- A seat for customers' equipment on the front lid of an outdoor robot.
- Datum: middle of the lid's top face, y to the rear.
- Equipment bolts on with six M6: x ±60, y −130, 5 and 130. Nuts must be reachable with the lid closed.
- The lid is 1.5 mm steel, 384 wide and 312 long, held up only at its edges. Other feet stand on it from x ±119 outward.
- A cable port with a 23.5 mm grommet lies at x 0, y 104 and must stay open from above.
- Load: 100 kg at 3 g, about 2,940 N downward.
- Rain, mud and washing down.
- Quantity: 100 a year.

A thin lid can't take bolts directly, so the seat has to lift the equipment clear and bring its weight down along lines. I bend a channel from 2 mm S235, legs down: 154 wide, 306 long and 22 high. It needs two bends and no tooling. The legs, welded to the lid, end 3 mm from its supported edges.

A window of 98 × 262 mm opens the top. Where the equipment leaves it open, a hand reaches the nuts through it, and the cable port lies inside it. What remains is a border 28 mm wide at the sides and 22 at the ends.

The bolts lie 16 mm inside the middle of each leg. Half the load on one side, spread along it, gives 1,470 × 16 = 23,500 N mm, on a strip 306 long and 2 thick (204 mm³): 115 MPa, half the yield. The six holes are 6.6 mm, ordinary clearance for M6.

CAD program (FreeCAD, mm):

```python
"""Payload frame."""

import FreeCAD as App
import Part
from FreeCAD import Vector

SIDES = (1, -1)
THIN_T = 1.5
SKIN_T = 2
CLEAR = {3: 3.4, 4: 4.5, 5: 5.5, 6: 6.6, 8: 9, 12: 13}
LIDS = {"Front": (-425, -113, 192), "Middle": (-109, 133, 211), "Rear": (137, 364, 192)}
FRAME_X, FRAME_H, FRAME_WINDOW, FRAME_HOLE_X, FRAME_HOLE_Y = 77, 22, (98, 262), 60, (-130, 5, 130)


def lid_size(lid, inset=0):
    """Middle along y, width and length of a lid."""
    front, rear, half = LIDS[lid]
    return (front + rear) / 2, 2 * (half - inset), rear - front - 2 * inset


def bent_block(half, height, length, radius):
    """A block along y, centred on the z axis, with its two long top edges rounded."""
    box = Part.makeBox(2 * half, length, height, Vector(-half, -length / 2, 0))
    edges = [e for e in box.Edges if abs(e.CenterOfMass.y) < 0.01 and e.CenterOfMass.z > height / 2]
    return box.makeFillet(radius, edges)


l = lid_size("Front", 2 * THIN_T)[2]
frame = bent_block(FRAME_X, FRAME_H, l, 2 * SKIN_T)
frame = frame.cut(bent_block(FRAME_X - SKIN_T, FRAME_H - SKIN_T, l + 2, SKIN_T))

# Window and screw holes, through the top sheet
bottom, depth = FRAME_H - 2 * SKIN_T, 3 * SKIN_T
width, length = FRAME_WINDOW
window = Part.makeBox(width, length, depth, Vector(-width / 2, -length / 2, bottom))
corners = [e for e in window.Edges if abs(e.CenterOfMass.z - bottom - depth / 2) < 0.01]
window = window.makeFillet(2, corners)
holes = [
    Part.makeCylinder(CLEAR[6] / 2, depth, Vector(s * FRAME_HOLE_X, y, bottom))
    for s in SIDES
    for y in FRAME_HOLE_Y
]
frame = frame.cut([window, *holes])

result = frame.removeSplitter()
Part.show(result)
```
